Deck for a satellite's propulsion bay. Radii count from the hull's axis.

- It bolts to a ledge with 32 M10 threads at 1,245 mm; the ledge starts at 1,220 mm, the wall at 1,268 mm.
- Four tanks, 742 mm across, sit half sunk at 820 mm, on eight M8 screws each at 390 mm from their centres.
- Between them four gas bottles, 330 mm across, sit likewise at 950 mm, on four M8 screws at 185 mm.
- Four aluminium ribs, 8 mm thick, cross below, 188 mm from the axis.
- An aluminium engine frame stands on it at 330 mm. Cables rise through the middle.
- Three electronics units at 560 mm need four M5 threads each, 284 x 140 mm.
- Four 8 mm pipes pass at 1,144 mm, 12° beside the bottles.
- Launch pulls 1,150 kg off the ledge at 4.5 g. With its ribs it should stay above 35 Hz.
- One a year.

Half-sunk tanks turn the deck into a web between holes, so the width of the lands matters more than the outline. It is one disc of 20 mm aluminium 5052-H32, 2,530 mm across, cut by laser, then drilled and tapped. The ribs and the engine's frame are welded to it.

The tank holes are 756 mm and the bottle holes 340 mm, a few millimetres over the vessels. Between the tank holes and the bottle holes runs a straight strip, 32 mm wide, that neither cuts, and the ribs follow it. Outside each tank 67 mm is left, which covers the ledge. The middle hole is 340 mm across for the cables.

With its ribs the deck itself weighs about 200 kg. At 4.5 g the load is 1,350 x 44 = 59.4 kN, 1.9 kN on each M10 screw.

The 35 Hz is missed with the ribs as they are drawn now, 270 mm deep in the middle: I estimate 31 Hz. Deeper ribs help more than a thicker plate. 35 Hz takes (35 / 31)² = 1.27 times the stiffness, and a rib's stiffness grows at least with the square of its depth. So before the deck is made, its ribs must be redrawn 350 mm deep in the middle, and in proportion toward the rim, with 104 mm at the ends: (350 / 270)² = 1.68, which leaves a margin for the plate's own give. That adds about 13 kg, counted above. The frequency is still to be tested with these ribs welded on. The model below draws only the plate, which is the same for either depth.

CAD program (CadQuery, mm):

```python
"""Tank deck."""

from math import atan2, degrees
import cadquery as cq

CLEAR = {3: 3.4, 4: 4.5, 5: 5.5, 6: 6.6, 8: 9, 10: 11}
TANK_DECK_T, TANK_DECK_R, TANK_DECK_BOLT_R, TANK_DECK_BOLTS = 20, 1265, 1245, 32
TANK_AT = 820
TANK_R = 368
GIRTH_BOLT_R = 390
GIRTH_BOLTS = 8
LINE_D = 8
BOTTLE_AT = 950
BOTTLE_R = 165
BOTTLE_BOLT_R = 185
TANK_DECK_BORE_R = 170
GAS_FILL_RUN = ((300, 0), (640, 230))  # each corner's distance behind the tank's gas port, and its rise
TRAY_BOLTS = (284, 140)


def polar(r, angle):
    return cq.Location((0, 0, 0), (0, 0, 1), angle) * cq.Location((r, 0, 0))


def around(r, count, start=0):
    return [polar(r, start + k * 360 / count) for k in range(count)]


def corners(size):
    return [cq.Location((i * size[0] / 2, j * size[1] / 2, 0)) for i in (-1, 1) for j in (-1, 1)]


def each(frames, places):
    return [frame * place for frame in frames for place in places]


def position(place):
    return cq.Vector(*place.toTuple()[0])


def drill(body, d, places):
    """Holes right through the deck."""
    points = [position(place).toTuple()[:2] for place in places]
    return body.cut(cq.Workplane("XY").pushPoints(points).circle(d / 2).extrude(TANK_DECK_T))


TANKS, BOTTLES = around(TANK_AT, 4, 45), around(BOTTLE_AT, 4)  # tanks on the diagonals, a bottle between each two
GIRTH_SCREWS, BOTTLE_SCREWS = around(GIRTH_BOLT_R, GIRTH_BOLTS, 22.5), around(BOTTLE_BOLT_R, 4, 45)
TANK_DECK_SCREWS = around(TANK_DECK_BOLT_R, TANK_DECK_BOLTS, 180 / TANK_DECK_BOLTS)
WING_TRAYS, VALVE_BOX_AT = around(560, 2), polar(560, 90)
GAS_RUN = position(TANKS[0]) - position(BOTTLES[0])
GAS_PORT = cq.Location(position(TANKS[0])) * polar(0, degrees(atan2(-GAS_RUN.y, -GAS_RUN.x)))
GAS_FILL_VALVE = cq.Location(position(GAS_PORT * cq.Location((-GAS_FILL_RUN[-1][0], 0, 0))))

deck = cq.Workplane("XY").circle(TANK_DECK_R).circle(TANK_DECK_BORE_R).extrude(TANK_DECK_T)
deck = drill(deck, 2 * (TANK_R + 10), TANKS)
deck = drill(deck, 2 * (BOTTLE_R + 5), BOTTLES)
deck = drill(deck, CLEAR[10], TANK_DECK_SCREWS)
deck = drill(deck, 8, each(TANKS, GIRTH_SCREWS) + each(BOTTLES, BOTTLE_SCREWS))
deck = drill(deck, 5, each([*WING_TRAYS, VALVE_BOX_AT], corners(TRAY_BOLTS)))
deck = drill(deck, LINE_D + 0.2, each(around(0, 4), [GAS_FILL_VALVE]))

result = deck
```
